- Divides the two chambers of a double-acting air cylinder with a 25 mm bore.
- z = 0 is the front face. It rests on the rod's shoulder, 9.6 mm across, and lands on an elastic stop with 2.1 kN.
- The rod's 5.97 mm stud passes through; an O-ring 6 × 1 mm must seal it.
- Outer seal: 25 × 18 mm, 2.2 mm wide.
- Wear band: 2 mm wide, 22 mm inside, with a rib 1 mm wide reaching in to 21 mm. It is fitted from the rear.
- Ring magnet: 18 × 12 × 2 mm, brittle.
- A cover clamps the stack with 3.75 kN. Its 11.8 mm hub bears at z = 4.4 mm and its wider disc starts at z = 6.6 mm.
- 10 bar working, 15 bar proof. 5,000 a year.

Six neighbours have to fit into 6.6 mm of length. I turn the piston from 6061-T6 bar, with bore, grooves and pocket in one chucking so that they are concentric.

From the front come a 0.9 mm land, the 2.4 mm seal groove at 18 mm diameter, and another 0.9 mm land. The band's rib drops into a 1.2 mm groove. Behind it the band rests on a 21.96 mm seat that is open to the rear, so it slides on and snaps in.

The magnet lies flush in an 18.2 mm pocket, 2 mm deep. The total length of 6.4 mm leaves 0.2 mm to the cover's disc, so the clamp cannot crush the magnet.

The O-ring recess is under the hub, not at the shoulder. The shoulder therefore keeps 37.6 mm² of contact: 3,750/37.6 = 100 MPa from clamping. The 24.4 mm outside diameter leaves 0.3 mm to the bore all round.

CAD program (CadQuery, mm):

```python
"""Piston."""

import cadquery as cq

STROKE = 30  # the least that it gives; ISO 21287 allows up to 1.5 more
TRAVEL = STROKE + 0.5  # from cushion to cushion
BODY_LENGTH = 69
EDGE = 0.3  # chamfer at the mouths of seats
MOULDED_PLAY = 0.2  # on the fits of moulded pieces
CAP_THICK = 11.8
SPIGOT_LENGTH = 3.25  # bears in the bore on both sides of its O-ring
CORD = 1  # of all O-rings
RING_GROOVE_DEPTH = 0.8 * CORD
RING_GROOVE_WIDTH = 1.4 * CORD
CUSHION_PROUD = 1  # keeps the piston this far off the spigots
BARREL_LENGTH = BODY_LENGTH - 2 * CAP_THICK
PISTON_LENGTH = BARREL_LENGTH - TRAVEL - 2 * (SPIGOT_LENGTH + CUSHION_PROUD)
PISTON_D = 24.4
PISTON_LAND = 0.9
PISTON_EDGE = 0.2
PISTON_SEAL_D = 18  # groove for a 25 x 18 seal
PISTON_SEAL_GROOVE = 2.4
BAND_AT = 2 * PISTON_LAND + PISTON_SEAL_GROOVE
BAND_BORE = 22
BAND_SEAT_D = BAND_BORE - 0.04
BAND_RIB = 1  # width of the rib that keeps the band in its groove
BAND_RIB_HEIGHT = 0.5
BAND_GROOVE = BAND_RIB + MOULDED_PLAY
BAND_GROOVE_D = BAND_SEAT_D - 2 * BAND_RIB_HEIGHT
MAGNET_D = 18
MAGNET_THICK = 2
MAGNET_PLAY = 0.2  # on the diameter of the magnet's pocket
POCKET_FLOOR = PISTON_LENGTH - MAGNET_THICK
RING_RECESS_AT = POCKET_FLOOR - RING_GROOVE_WIDTH  # under the cover's hub, so that the rod's whole shoulder bears
STUD_THREAD = 6

# Rod side at z = 0: seal groove, groove and seat of the wear band, O-ring recess and magnet pocket
r, groove_end = PISTON_D / 2, PISTON_LAND + PISTON_SEAL_GROOVE
ring_r, pocket_r = STUD_THREAD / 2 + RING_GROOVE_DEPTH, (MAGNET_D + MAGNET_PLAY) / 2
piston = (
    cq.Workplane("XZ")
    .polyline([
        (STUD_THREAD / 2, EDGE), (STUD_THREAD / 2 + EDGE, 0),
        (r - PISTON_EDGE, 0), (r, PISTON_EDGE),
        (r, PISTON_LAND), (PISTON_SEAL_D / 2, PISTON_LAND), (PISTON_SEAL_D / 2, groove_end), (r, groove_end),
        (r, BAND_AT), (BAND_GROOVE_D / 2, BAND_AT), (BAND_GROOVE_D / 2, BAND_AT + BAND_GROOVE), (BAND_SEAT_D / 2, BAND_AT + BAND_GROOVE),
        (BAND_SEAT_D / 2, PISTON_LENGTH - PISTON_EDGE), (BAND_SEAT_D / 2 - PISTON_EDGE, PISTON_LENGTH),
        (pocket_r + PISTON_EDGE, PISTON_LENGTH), (pocket_r, PISTON_LENGTH - PISTON_EDGE), (pocket_r, POCKET_FLOOR),
        (ring_r + PISTON_EDGE, POCKET_FLOOR), (ring_r, POCKET_FLOOR - PISTON_EDGE),
        (ring_r, RING_RECESS_AT), (STUD_THREAD / 2, RING_RECESS_AT),
    ])
    .close()
    .revolve(360, (0, 0, 0), (0, 1, 0))
)

result = piston
```
